The adjustable jaw of a carton clamp sits on a square sleeve that slides along a beam with 1 mm of play. A screw through the top of the sleeve presses on the beam and takes up that play. The sleeve's wall is too thin for the thread, and this part provides it.

- Screw: M10 × 25 with a lock nut 5 mm high. Its tip must reach the beam, 7 mm below the sleeve's top.
- Sleeve top: 6 mm wall, flat for 57 mm of its width, with an 11 mm hole on the centre line, 20 mm from the sleeve's end.
- On the other side a bolt head's corners come within 18.8 mm of the screw's axis.
- Load: up to 2.7 kN along the screw whenever the jaw grips.
- It stays on the sleeve for good.
- One per clamp, 25 a year.

A 6 mm wall gives an M10 thread only four turns, and they would wear as the jaw is reset. A pad welded on top gives a full thread that can't be lost, as a loose nut could. It is laser-cut from 8 mm S355, drilled and tapped M10 right through.

Eight millimetres is five turns, ample for 2.7 kN. It also suits the screw: from the beam up, 7 mm to the sleeve's top, 8 of pad and 5 of lock nut make 20, which leaves 5 mm of the 25 under the head for adjustment.

Along the sleeve the pad is 30 mm long. That stops 5 mm short of the sleeve's end and nearly 4 mm short of the bolt head. Across, 40 mm leaves 8.5 mm of flat on each side for the weld.

The model, in CadQuery:

```python
"""Sleeve nut."""

import cadquery as cq

SLEEVE_PAD = (30, 40, 8)


def make_flat(w, h, t, corner=2):
    return cq.Workplane("XY").rect(w, h).extrude(t).edges("|Z").fillet(corner)


def make_sleeve_nut():
    return make_flat(*SLEEVE_PAD).faces(">Z").workplane(origin=(0, 0, 0)).hole(10)


result = make_sleeve_nut()
```
